- A push button for one finger that works an air valve and a switch; two per product, so 40,000 a year.
- Datum: the valve block's front face, on the button's axis. Negative is towards the finger.
- Travel: 5 mm, ending with the button's rear edge on the datum face.
- Housing: round hole Ø17.4. Behind it a rib's rear face at -7.4, which the button must not pass outwards. Guide ribs 9.4 apart, 10 off the axis, keep it from turning.
- Valve stem at rest: shank Ø3.1 from -14.5 to -2.85, to be carried by the button. An O-ring of 1 mm cord lies against the stem's shoulder at -2.85 and needs backing.
- Spring: Ø7.5 outside, 6.3 inside, from +1 to -24.1 at rest.
- Valve block's bore: Ø7.8 to +1, then a cone from Ø5.3 there to Ø4 at +2.8, on which the O-ring seats at full travel.
- Switch plunger: 2.5 square, 9.4 off the axis and 3 to one side. Its end at rest is at -4.8 for the upper button and -2.7 for the lower.
- The neighbouring button's axis is 26 away.
- Finger force up to 10 N; gloves; wiped with 70% ethanol.

One ABS moulding does five jobs here: finger pad, slide, spring cup, stem holder and switch striker.

The barrel is Ø17 at the rear and slightly smaller in front, so it draws from the mould and runs in its hole with 0.2 a side. Its face is hollowed to keep the finger centred, 2.1 below the rim's highest points and 0.9 below its lowest, which leaves 1.6 mm at its middle. Coring from behind keeps the barrel's wall near 1.6.

A central hub, Ø6 at its root, fits inside the spring. Its 3.06 bore grips the stem over 10.6 mm. The hub's end stands 1.15 beyond the barrel and backs the O-ring. At full travel it enters the valve block's bore, Ø4.8 where the cone is Ø5.2.

A collar of 24 x 9 x 2 at the rear sits behind the housing's rib with 0.4 free, so the valve and not the rib sets the rest position. The same collar slides between the guide ribs and presses the plunger. At 24 long it still clears the next button's collar by 2 mm.

The part in build123d (millimetres):

```python
"""Trigger. Z runs from the finger's end towards the valve.

The brief's datum, the valve block's front face, is at Z = BLOCK_X with the trigger at rest.
"""

from math import radians, tan
from build123d import *

UP = (Align.CENTER, Align.CENTER, Align.MIN)
DRAFT = 0.6
SLOPE = tan(radians(DRAFT))
TRIGGER_D = 17
TRIGGER_L = 23.5
HOLLOW = 2.8
TRAVEL, LUG_L, LUG_W, LUG_T, TRIGGER_FLOOR = 5, 24, 9, 2, 4.4
BLOCK_X = TRIGGER_L + TRAVEL
LAND_FROM = 2.8
RING_BORE = 3
CORD = 1
RING_SEATED = 1.15
VENT_RING = LAND_FROM - RING_SEATED - TRAVEL
SHANK_D = RING_BORE + 0.1
STEM_FROM = -14.5
POPPET_D = 4.8


def turned(*profile):
    """A solid about Z from (radius, z) corners."""
    with BuildPart() as body:
        with BuildSketch(Plane.XZ):
            Polygon(*profile, align=None)
        revolve(axis=Axis.Z)
    return body.part


def post(d, z0, z1):
    """A round boss or core pin: d across at z0, and thicker by its draft at z1."""
    return turned((0, z0), (d / 2, z0), (d / 2 + abs(z1 - z0) * SLOPE, z1), (0, z1))


def dimple(length, d):
    """An ellipsoid along X."""
    with BuildPart() as body:
        with BuildSketch(Plane.XZ):
            Ellipse(length / 2, d / 2)
            split(bisect_by=Plane.XZ)
        revolve(axis=Axis.X)
    return body.part


r, seat, tip = TRIGGER_D / 2, BLOCK_X + STEM_FROM, BLOCK_X + VENT_RING - CORD / 2
with BuildPart() as trigger:
    Cone(r - 0.22, r, TRIGGER_L, align=UP)
    add(Pos(0, 0, HOLLOW - 15) * Rot(0, 0, 90) * dimple(46, 30), mode=Mode.SUBTRACT)
    fillet(trigger.faces().filter_by(GeomType.REVOLUTION)[0].outer_wire().edges(), 0.5)
    with BuildSketch(Plane.XY.offset(TRIGGER_L)):  # collar
        RectangleRounded(LUG_L, LUG_W, 1)
    extrude(amount=-LUG_T)
    add(post(TRIGGER_D - 3.6, TRIGGER_FLOOR, TRIGGER_L), mode=Mode.SUBTRACT)
    add(turned((0, TRIGGER_FLOOR), (3, TRIGGER_FLOOR), (2.8, tip - 1.2), (POPPET_D / 2, tip), (0, tip)))  # the hub's end backs the vent ring
    add(post(1.9, TRIGGER_FLOOR, seat), mode=Mode.SUBTRACT)
    with Locations((0, 0, seat)):
        Cylinder(SHANK_D / 2 - 0.02, tip - seat, align=UP, mode=Mode.SUBTRACT)

result = trigger.part
```
